The top of a light stand's column needs a fitting that lights mount on. Measure from the tube's upper end.

Below: a 16 mm aluminium tube with a 0.8 mm wall, cross-drilled 3 mm at 10 mm down for a spring pin. The fitting is never removed.

Above: lights come with a 5/8 in socket or a 1/4-20 thread. Our own light has a socket of 16.2 mm bore whose roof rests 33 mm above the datum. An M5 bolt in its side, 9 mm above the datum, locks it. With that bolt slightly loosened the light must turn all round but not lift off.

Loads are 50 N downwards and a bending moment of 3 N m. Indoor use, frequent mounting. 20,000 a year.

Everything here is round about one axis, so it is a turned part. I use 6061-T6 aluminium, which keeps the top of the column light.

The body is 15.9 mm, the standard size, and 26 mm long. A 1/4-20 stud of 7 mm brings the top to 33 mm, where the socket's roof rests. A 2 mm relief at the stud's root lets a screwed-on light seat on the shoulder, which takes most of the bending.

To keep a loosened light on, I turn a waist 13 mm in diameter and 8 mm wide, centred 9 mm up. The bolt's tip runs in it with 1.5 mm to spare above and below, then catches the edge. At 3 N m the weakest section below the stud, the shank at its pin hole, sees 3000 / 192 = 16 MPa.

The shank is 14.45 mm in the tube's 14.4 mm bore, a press fit 25 mm long, with a 3 mm cross hole for the pin. Chamfers of 0.8 mm ease each fit.

CAD program (CadQuery, mm):

```python
"""Spigot."""

import cadquery as cq

TUBES, TUBE_WALL = (25, 22, 19, 16), 0.8
SPIGOT_D, SPIGOT_L, STUD_L, SHANK_L = 15.9, 26, 7, 25  # 5/8 in lighting spigot
WAIST_D = 13
WAIST_Z = 9
WAIST_W = 8
SPIGOT_PIN_D = 3
SPIGOT_PIN_Z = -10
SHANK_D, RELIEF_D, RELIEF_W, SPIGOT_CHAMFER = TUBES[3] - 2 * TUBE_WALL + 0.05, 4.7, 2, 0.8  # the shank is knurled and pressed in
QUARTER = 6.35

r, waist, shank = SPIGOT_D / 2, WAIST_D / 2, SHANK_D / 2
low, high, top = WAIST_Z - WAIST_W / 2, WAIST_Z + WAIST_W / 2, SPIGOT_L + STUD_L

half = [
    (0, -SHANK_L),
    (shank - SPIGOT_CHAMFER, -SHANK_L),
    (shank, -SHANK_L + SPIGOT_CHAMFER),
    (shank, 0),
    (r, 0),
    (r, low),
    (waist, low),
    (waist, high),
    (r, high),
    (r, SPIGOT_L - SPIGOT_CHAMFER),
    (r - SPIGOT_CHAMFER, SPIGOT_L),
    (RELIEF_D / 2, SPIGOT_L),
    (RELIEF_D / 2, SPIGOT_L + RELIEF_W),
    (QUARTER / 2, SPIGOT_L + RELIEF_W),
    (QUARTER / 2, top - SPIGOT_CHAMFER),
    (QUARTER / 2 - SPIGOT_CHAMFER, top),
    (0, top),
]
spigot = cq.Workplane("XZ").polyline(half).close().revolve(360, (0, 0, 0), (0, 1, 0))

pin = (
    cq.Workplane("YZ", origin=(0, 0, SPIGOT_PIN_Z))
    .circle(SPIGOT_PIN_D / 2)
    .extrude(SPIGOT_D / 2, both=True)
)

result = spigot.cut(pin)
```
